An overhead busway switch is worked from the floor with a hook stick; this is its handle. It hangs down at OFF, turns 90° to point forward at ON, and must show which.

Datum: the shaft's axis, where the handle seats. The shaft's end is 19.9 mm across with flats 10 apart, facing front and back at OFF, 4.8 long, with an M6 thread in its end.

A fixed lock bracket lies below. Its top face is 39 mm under the axis, it reaches 36 mm out, and it has a padlock hole 24.2 mm out, directly below the axis. An 8 mm shackle must join handle and bracket at OFF. Rivet heads come within 6.8 mm of the handle's inner face.

The handle may reach 222 mm from the axis and 125 mm outward. The mechanism needs an estimated 21 N·m. The stick's pull may be 150 N at most, and the handle must survive 250 N. Indoors; 1,500 a year.

At 170 mm from the axis, a 22 mm eye brings the stick's pull to 21 / 0.17 = about 124 N, under the 150 allowed. That is still to be tested.

The handle is 5 mm S355, 38 wide, laser-cut, bent twice and powder coated. A short web steps it outward. The arm then passes 8 mm outside the lock bracket, and the web itself lies level above the bracket at OFF, where a 9 mm hole takes the padlock. The web's corners sweep a radius of 37.2 mm, which clears the bracket's 39.

The web is the weak place, since a push on the eye twists it: 250 x 140.5 = 35 N·m. Beside the padlock hole that gives roughly 3 x 35,100 / (29 x 25) = 145 MPa in shear, below yield for S355.

The hole for the shaft has flats 10.25 apart, so the handle cannot slip round. The short end above the axis is tapered as a pointer.

The model, in FreeCAD:

```python
"""Handle at OFF: x runs outward from its seat on the shaft, y up, z forward.

BOX_X, HANDLE_X, HANDLE_OUT and PADLOCK_X count from the middle of the switch.
"""

import FreeCAD as App
import Part
from FreeCAD import Vector

WIDTH = 432
SHEET = 1.5
BAR = 5
BOX_X = WIDTH / 2 - 2 * SHEET
HANDLE_L, HANDLE_DROP, HANDLE_OUT = 190, 27, 276  # pivot to tip, pivot to crank, outer face
HANDLE_W = 38
PADLOCK_X = 251
PADLOCK_D = 9
PLAY = 0.3
SHAFT_D = 20
SHAFT_FLATS = 10
BUSH_L = 13.5
HANDLE_X = BOX_X + BUSH_L + PLAY


def prism(points, direction):
    return Part.Face(Part.makePolygon(points + points[:1])).extrude(direction)


def bend(shape, radius, corners):
    """Round the edges along z whose middles are at the corners."""
    edges = [e for e in shape.Edges if any(e.CenterOfMass.distanceToPoint(c) < 0.01 for c in corners)]
    return shape.makeFillet(radius, edges)


pad, arm, crank = BAR / 2, HANDLE_OUT - HANDLE_X - BAR / 2, -HANDLE_DROP - BAR / 2

# Section of bent sheet about its middle line
t = BAR / 2
section = [
    (pad - t, 36),
    (pad - t, crank - t),
    (arm - t, crank - t),
    (arm - t, -HANDLE_L),
    (arm + t, -HANDLE_L),
    (arm + t, crank + t),
    (pad + t, crank + t),
    (pad + t, 36),
]
handle = prism([Vector(x, y, -HANDLE_W) for x, y in section], Vector(0, 0, 2 * HANDLE_W))
handle = bend(handle, 1.5 * BAR, [Vector(pad + t, crank + t, 0), Vector(arm - t, crank - t, 0)])
handle = bend(handle, 2.5 * BAR, [Vector(pad - t, crank - t, 0), Vector(arm + t, crank + t, 0)])

outline = [(-HANDLE_L, -HANDLE_W / 2), (12, -HANDLE_W / 2), (36, 0), (12, HANDLE_W / 2), (-HANDLE_L, HANDLE_W / 2)]  # the short end is the pointer
blank = prism([Vector(0, y, z) for y, z in outline], Vector(arm + BAR, 0, 0))
blank = blank.makeFillet(6, [e for e in blank.Edges if 1 < e.CenterOfMass.x < arm])
handle = handle.common(blank)

eye = Part.makeCylinder(22 / 2, arm + BAR, Vector(0, 20 - HANDLE_L, 0), Vector(1, 0, 0))  # eye for a hook stick

flats = SHAFT_FLATS + 0.25
shaft_hole = Part.makeCylinder(SHAFT_D / 2 + 0.1, 3 * BAR, Vector(-BAR, 0, 0), Vector(1, 0, 0))
shaft_hole = shaft_hole.common(Part.makeBox(3 * BAR, 2 * SHAFT_D, flats, Vector(-BAR, -SHAFT_D, -flats / 2)))

padlock_hole = Part.makeCylinder(PADLOCK_D / 2, 12, Vector(PADLOCK_X - HANDLE_X, crank - 6, 0), Vector(0, 1, 0))

result = handle.cut([eye, shaft_hole, padlock_hole]).removeSplitter()
Part.show(result)
```
